- Upright on the opening side of a left-hand cabinet door, 430 high, with moulded bars of the same section mitred to both ends.
- Panel: 3 mm thick, edge 60.75 mm in from the door's outer edge, rear face 4.5 mm in front of the door's back.
- Drop pull on the front, 150 mm above the door's middle. Its round foot is 14 mm across, with an M4 thread 9 mm deep and two pegs, 2 mm thick and 4 long, 5.5 mm above and below the centre. The drop hangs 53 mm below its pivot.
- The screw comes from behind: M4 x 25 with a 0.8 mm washer.
- Two bumpers, 8 mm across, stick to the back near the ends.
- Someone may lean 100 N down on this edge.
- 400 a year.

The pull needs a flat seat, so the face moulding is kept to the two edges of the bar. Between them, a 68 mm wide section leaves about 41 mm of flat, and the pull sits 26 mm in from the edge with its foot wholly on it.

Thickness and screw go together. 18 mm MDF and the washer leave 25 − 18.8 = 6.2 mm of screw in the pull's thread, short of its bottom. The through hole is 4.5 mm. Two blind holes, 2.2 wide and 5 deep, take the pegs, so the pull can't turn on its single screw.

The back stays flat for the bumpers. A groove 8 deep holds the panel, and two 6 mm dowels in each mitre help the glue when someone leans on the door.

The part in CadQuery (millimetres):

```python
"""Left pull stile, lying on its back: X runs up the door from its middle, Y in from its outer edge, Z forward from its back."""

import math

import cadquery as cq

FRAME = 18
SHEET = 3
DOWEL_D = 6
DOWEL_L = 30
DOOR_H = 430
MEMBER_W = 68
OGEE_R, OGEE_COVE_R, OGEE_DROP = 5, 3, 2
QUIRK_Y, QUIRK_D = 50.5, 3
HOLLOW_Y, HOLLOW_R, HOLLOW_DEPTH = 65, 10, 6
GROOVE_Z, GROOVE_W, GROOVE_DEPTH = 4.5, SHEET + 0.2, 8  # the panel is glued in
MITRE_DOWEL_Y = (24, 44)
PULL_Y, PULL_X = 26, 150  # in from the door's edge, and above its middle
PULL_SCREW_D = 4
PEG_D, PEG_L, PEG_R = 2, 4, 5.5  # two pegs behind the rose keep it from turning
Z = (0, 0, 1)
BOTH = (-1, 1)


def bore(body, d, depth, axis, points):
    """Drill against the axis from each point."""
    for point in points:
        plane = cq.Plane(origin=point, normal=axis)
        body = body.cut(cq.Workplane(plane).circle(d / 2).extrude(-depth))
    return body


def mitre_dowels(length, end):
    """The axis and the places of the two dowels in one mitre."""
    return (end, 1, 0), [(end * (length / 2 - y), y, FRAME / 2) for y in MITRE_DOWEL_Y]


def cove_reach(depth, radius):
    """Half the width of a cove at the face of the frame."""
    return math.sqrt(radius**2 - (radius - depth) ** 2)


def door_member(length):
    shoulder = FRAME - OGEE_DROP
    member = (
        cq.Workplane("YZ")
        .moveTo(0, shoulder - OGEE_R)
        .radiusArc((OGEE_R, shoulder), OGEE_R)
        .radiusArc((OGEE_R + cove_reach(OGEE_DROP, OGEE_COVE_R), FRAME), -OGEE_COVE_R)
        .lineTo(QUIRK_Y - QUIRK_D / 2, FRAME)
        .threePointArc((QUIRK_Y, FRAME - QUIRK_D / 2), (QUIRK_Y + QUIRK_D / 2, FRAME))
        .lineTo(HOLLOW_Y - cove_reach(HOLLOW_DEPTH, HOLLOW_R), FRAME)
        .radiusArc((HOLLOW_Y, FRAME - HOLLOW_DEPTH), -HOLLOW_R)
        .lineTo(MEMBER_W, FRAME - HOLLOW_DEPTH)
        .lineTo(MEMBER_W, GROOVE_Z + GROOVE_W)
        .lineTo(MEMBER_W - GROOVE_DEPTH, GROOVE_Z + GROOVE_W)
        .lineTo(MEMBER_W - GROOVE_DEPTH, GROOVE_Z)
        .lineTo(MEMBER_W, GROOVE_Z)
        .lineTo(MEMBER_W, 0)
        .lineTo(0, 0)
        .close()
        .extrude(length / 2, both=True)
    )
    mitred = (
        cq.Workplane("XY")
        .polyline([
            (-length / 2, 0),
            (length / 2, 0),
            (length / 2 - MEMBER_W, MEMBER_W),
            (MEMBER_W - length / 2, MEMBER_W),
        ])
        .close()
        .extrude(FRAME)
    )
    member = member.intersect(mitred)
    for end in BOTH:
        axis, points = mitre_dowels(length, end)
        member = bore(member, DOWEL_D, DOWEL_L / 2 + 1, axis, points)
    return member


hand = -1

member = door_member(DOOR_H)
member = bore(member, PULL_SCREW_D + 0.5, FRAME, Z, [(-hand * PULL_X, PULL_Y, FRAME)])
member = bore(member, PEG_D + 0.2, PEG_L + 1, Z, [(-hand * PULL_X + s * PEG_R, PULL_Y, FRAME) for s in BOTH])

result = member
```
